- Stands upright in the middle of a dredging head, and backs the stone screen where its two halves meet.
- Datum: the head's pivot; x runs back, z up.
- Screen: its rear face lies at x = -310, from z = -224.5 to -72.5. M6 screws reach through 8 mm of screen at z = -175.5 and -121.5, with 8 mm left to grip.
- Hood: the top sheet's underside passes z = -69 at x = -310 and falls 26 degrees to the rear. The back is curved to radius 177 about (-440, -108).
- A suction port 114 mm wide, centred on the stay, opens in that back from 4 to 42 degrees below the horizontal. Slurry must reach it from both sides.
- A wedged stone may press the screen back with 8 kN.
- Abrasive slurry; 60 a year.

Held at both ends, the stay is a beam 159 mm tall with 8 kN at its middle: 8,000 × 159 / 4 = 318 N m. A bar 12 mm wide and 24 deep sees 318,000 / 1,152 = 276 MPa. That asks for S355; S235 would yield.

It is laser-cut from 12 mm plate with its ends shaped to the hood, welded in, and then tapped in its front edge. The plate leaves 3 mm beside each M6 thread. The threads are 10 mm deep and lie in the edge that the load presses together, where the screws fill them.

At 24 mm deep, the stay leaves up to 23 mm to the hood's back, so slurry passes behind it to the port.

The port costs it its footing: the lower end meets the hood for only some 2 mm below the port's edge. The weld there must be built up, and is the point to inspect.

The model, in CadQuery:

```python
"""Centre stay, drawn lying on its side: x runs back from the head's pivot, y is the head's z, and z runs across the stay's thickness, from 0 to 12."""

import math
import cadquery as cq

PITCH = {6: 1}
CORE = {6: 5}
HOOD_T = 5
HOOD_FRONT, HOOD_SLOPE = (-545, 51), 26
HOOD_CENTRE, HOOD_R = (-440, -108), 182
SCREEN_X = -310
SCREEN_Z = -148.5
SCREEN_POST_T = 12
SCREEN_SCREWS = (-27, 27)
SCREEN_THREAD = 10
SCREEN_STAY = (24, 12)


def drill_point(d):
    return d / 2 / math.tan(math.radians(59))


def drilled_depth(thread, depth):
    return depth + 1.6 * PITCH[thread]


def tapped(thread, depth):
    """A blind thread over its core hole, along x from the origin."""
    core, drilled = CORE[thread], drilled_depth(thread, depth)
    return (
        cq.Workplane("XY")
        .polyline([
            (0, 0),
            (0, thread / 2),
            (depth, thread / 2),
            (depth, core / 2),
            (drilled, core / 2),
            (drilled + drill_point(core), 0),
        ])
        .close()
        .revolve(360, (0, 0, 0), (1, 0, 0))
    )


def under_top(x):
    """The point at x on the inside of the hood's top."""
    slope = math.radians(HOOD_SLOPE)
    return (x, HOOD_FRONT[1] - (x - HOOD_FRONT[0]) * math.tan(slope) - HOOD_T / math.cos(slope))


def in_back(x):
    """The point at x on the inside of the hood's rolled back."""
    return (x, HOOD_CENTRE[1] - math.sqrt((HOOD_R - HOOD_T) ** 2 - (x - HOOD_CENTRE[0]) ** 2))


SCREEN_POST_HOLES = [(SCREEN_X, SCREEN_Z + z, SCREEN_POST_T / 2) for z in SCREEN_SCREWS]


def make_screen_stay():
    """It backs the mesh against the suction, and lets the slurry pass behind it."""
    front, back = SCREEN_X, SCREEN_X + SCREEN_STAY[0]
    return (
        cq.Workplane("XY")
        .moveTo(*under_top(front))
        .lineTo(*under_top(back))
        .lineTo(*in_back(back))
        .threePointArc(in_back((front + back) / 2), in_back(front))
        .close()
        .extrude(SCREEN_STAY[1])
    )


stay = make_screen_stay()
for p in SCREEN_POST_HOLES:
    stay = stay.cut(tapped(6, SCREEN_THREAD).translate(p))

result = stay
```
